- Keeps two sealed batteries in place on the flat bottom plate of a small vehicle.
- Each battery is 98 × 151 × 95 mm and weighs 3.7 kg. They stand side by side with 0.5 mm between them, 196.5 mm along the vehicle and 151 mm across.
- Datum: centre of the bay. The plate has four M4 threads at ±111 mm along and ±10 mm across.
- A separate strap, 40 mm wide, goes over the batteries. Its legs hold them lengthwise and its feet use the same four M4 × 8 screws, on top of this part.
- Room: ±123 mm along, ±81 mm across; cables run just outside.
- The vehicle may be carried on its side, which puts 73 N across the bay.
- 40 a year.

The strap already holds the batteries down and lengthwise, so the tray only has to stop them sliding across. One piece of 1.9 mm 5052 sheet does that, laser-cut and bent twice. This alloy takes a tight bend without cracking, and 40 a year pay for no press tool.

Two lips, 15 mm high and 197.5 mm long, stand along the sides. They are 155.8 mm apart inside. The floor is flat for 152 mm between the bends, so the batteries' lower edges stand on it and not on the 1.9 mm bend radius. The outside is 159.6 mm, within the 162 mm free. Spread over so long a lip, 73 N is little.

A 40 mm tongue at each end carries the four 4.5 mm screw holes. The tongues match the strap's feet, so the same screws clamp both to the plate. The tongues reach ±120.7 mm, inside the bay's ±123 mm.

The model, in FreeCAD:

```python
"""Battery tray."""

import FreeCAD as App
import Part
from FreeCAD import Vector

SHEET = 1.9
BEND_R = 1.9
CLEAR = {2.5: 2.7, 3: 3.4, 4: 4.5, 5: 5.5, 6: 6.6}
BATTERY = (98, 151, 95)
BATTERY_GAP = 0.5
TRAY_PLAY, TRAY_LIP, STRAP_W, STRAP_FOOT, STRAP_SCREW = 0.5, 15, 40, 20, (111, 10)
BAY_L, BAY_W = 2 * BATTERY[0] + BATTERY_GAP + 2 * TRAY_PLAY, BATTERY[1] + 2 * TRAY_PLAY
SIDES = (-1, 1)
CORNERS = [(i, j) for j in SIDES for i in SIDES]
STRAP_HOLES = [(i * STRAP_SCREW[0], j * STRAP_SCREW[1]) for i, j in CORNERS]


def bent_block(half_width, bottom, radius):
    """A block as long as the bay, up to the lip, with its long bottom edges rounded."""
    block = Part.makeBox(BAY_L, 2 * half_width, TRAY_LIP - bottom,
                         Vector(-BAY_L / 2, -half_width, bottom))
    edges = [e for e in block.Edges
             if abs(e.CenterOfMass.z - bottom) < 0.01 and abs(e.CenterOfMass.y) > half_width - 0.01]
    return block.makeFillet(radius, edges)


STRAP_L = BAY_L + 2 * SHEET + 2 * STRAP_FOOT

y = (BAY_W + SHEET) / 2 + BEND_R
outside = bent_block(y + SHEET / 2, 0, BEND_R + SHEET)
inside = bent_block(y - SHEET / 2, SHEET, BEND_R)
tray = outside.cut(inside)

strap = Part.makeBox(STRAP_L, STRAP_W, SHEET, Vector(-STRAP_L / 2, -STRAP_W / 2, 0))
tray = tray.fuse(strap).removeSplitter()

for hx, hy in STRAP_HOLES:
    tray = tray.cut(Part.makeCylinder(CLEAR[4] / 2, SHEET + 2, Vector(hx, hy, -1)))

result = tray
Part.show(result)
```
